Design the lid of a back-worn electronics case that also keeps the battery in. The datum is the centre of the case's open mouth, y up, z outward.

- The case is 220 × 170 mm outside with 16 mm corners and 2 mm walls. M3 threaded inserts sit at (±101, ±76).
- A 790 g battery, 76 mm wide, slides down into a central bay from above. Its face lies 0.5 mm below the mouth.
- That face has a recess 18 mm wide, from y 73.2 to 83, with its floor at z -3. The lid must lock there, click in by itself, and release by hand below 15 N.
- The bay's walls have their outer faces at x ±40.5. Its floor is at y -58, and rain that enters from above must get out.
- Two warm circuit boards, 58 × 120 mm, are centred at (±74, 10).
- Free room outward: 15 mm. Protection: IP22.
- Quantity: 100 a year.

Sintered PA12 suits this lid because the latch can be part of it, and 100 a year would not repay a mould.

The latch is a tongue 21 mm wide and 3.5 mm thick, freed by two 1.2 mm slits from y 40. Its barb reaches 3 mm down, with a ramp toward the incoming battery and a square face against its return. A tab 10 mm above the case lifts it. With E = 1,700 MPa, raising the barb by the needed 2.5 mm takes about 12 N.

A bridge stops the tongue after 4 mm. The root then sees about 18 MPa, less than half of what PA12 bears.

The cover is 2 mm thick. Lips 2.5 mm deep locate it with 0.3 mm of play, and two 5 mm ribs run beside the bay's walls. Seven slots, 34 × 2.5 mm, ventilate each board; they are too narrow for a finger. A 20 × 2.5 mm slot at the bay's floor drains it.

CAD program (FreeCAD, mm):

```python
"""Back lid. z counts from the back of the case: the brief's datum, the centre of the open mouth, is at z = 47."""

import FreeCAD as App
import Part
from FreeCAD import Vector

SIDES = (1, -1)
PRINT_GAP = 0.3
CLEAR = {2.5: 2.9, 3: 3.4, 4: 4.5, 5: 5.5, 6: 6.6}
CASE_W = 220
CASE_H = 170
CASE_D = 47
CASE_R = 16
CASE_WALL = 2
LID_SCREWS = (202, 152)
BATTERY = (76, 146, 44)
BAY_FLOOR = CASE_H / 2 + 3 - BATTERY[1]
CARD_X = 74
CARD_Y = 10


def grid_of(width, height):
    return [(i * width / 2, j * height / 2) for i in (-1, 1) for j in (-1, 1)]


def rod(d, z0, z1, at=(0, 0)):
    return Part.makeCylinder(d / 2, z1 - z0, Vector(at[0], at[1], z0))


def block(x, y, z):
    return Part.makeBox(x[1] - x[0], y[1] - y[0], z[1] - z[0], Vector(x[0], y[0], z[0]))


def both(width, middle=0):
    return middle - width / 2, middle + width / 2


LATCH_Y = CASE_H / 2 - 11
BARB = 3
LATCH_W = 21
LATCH_T = 3.5
LATCH_ROOT = CASE_H / 2 - 45
LATCH_LIFT = 4

piece = block(both(CASE_W), both(CASE_H), (CASE_D, CASE_D + CASE_WALL))
corners = [e for e in piece.Edges if abs(e.CenterOfMass.z - CASE_D - CASE_WALL / 2) < 0.001]
piece = piece.makeFillet(CASE_R, corners)
rim = [e for e in piece.Edges if abs(e.CenterOfMass.z - CASE_D - CASE_WALL) < 0.001]
piece = piece.makeFillet(CASE_WALL - 0.5, rim)

added = []
# Lips locate it in the case
for side in SIDES:
    added.append(block(both(2, side * (CASE_W / 2 - CASE_WALL - 1 - PRINT_GAP)), both(CASE_H - 50), (CASE_D - 2.5, CASE_D)))
    added.append(block(both(30, side * CARD_X), both(2, CASE_H / 2 - CASE_WALL - 1 - PRINT_GAP), (CASE_D - 2.5, CASE_D)))
added.append(block(both(CASE_W - 50), both(2, -CASE_H / 2 + CASE_WALL + 1 + PRINT_GAP), (CASE_D - 2.5, CASE_D)))
# Ribs beside the battery's bay
for side in SIDES:
    added.append(block(both(2, side * (BATTERY[0] / 2 + CASE_WALL + 2)), both(CASE_H - 20), (CASE_D - 5, CASE_D)))
# The battery's latch: a tongue with a barb, and a tab above the case that lets go at 12 N. A bridge ends its lift.
added.append(block(both(LATCH_W), (LATCH_ROOT - 4, CASE_H / 2 + 10), (CASE_D, CASE_D + LATCH_T)))
piece = piece.multiFuse(added).removeSplitter()
for k in SIDES:
    piece = piece.cut(block(both(1.2, k * (LATCH_W / 2 + 0.6)), (LATCH_ROOT, CASE_H), (0, 2 * CASE_D)))

profile = [(LATCH_Y, CASE_D), (LATCH_Y, CASE_D - BARB), (LATCH_Y + 1, CASE_D - BARB), (LATCH_Y + 8, CASE_D)]
barb = Part.Face(Part.makePolygon([Vector(-8, y, z) for y, z in profile + profile[:1]]))
added = [barb.extrude(Vector(16, 0, 0))]
bridge, under = (LATCH_Y + 2, LATCH_Y + 8), CASE_D + LATCH_T + LATCH_LIFT
added.append(block(both(LATCH_W + 8), bridge, (under, under + CASE_WALL)))
for k in SIDES:
    added.append(block(both(2.8, k * (LATCH_W / 2 + 2.6)), bridge, (CASE_D + CASE_WALL, under)))
piece = piece.multiFuse(added).removeSplitter()

# Drips drain from the bay
cuts = [block(both(20), (BAY_FLOOR, BAY_FLOOR + 2.5), (CASE_D, CASE_D + CASE_WALL))]
# Vents over each board
for side in SIDES:
    for i in range(-3, 4):
        cuts.append(block(both(34, side * CARD_X), both(2.5, CARD_Y + 8 * i), (CASE_D, CASE_D + CASE_WALL)))
for at in grid_of(*LID_SCREWS):
    cuts.append(rod(CLEAR[3], CASE_D, CASE_D + CASE_WALL, at))

result = piece.cut(cuts).removeSplitter()
Part.show(result)
```
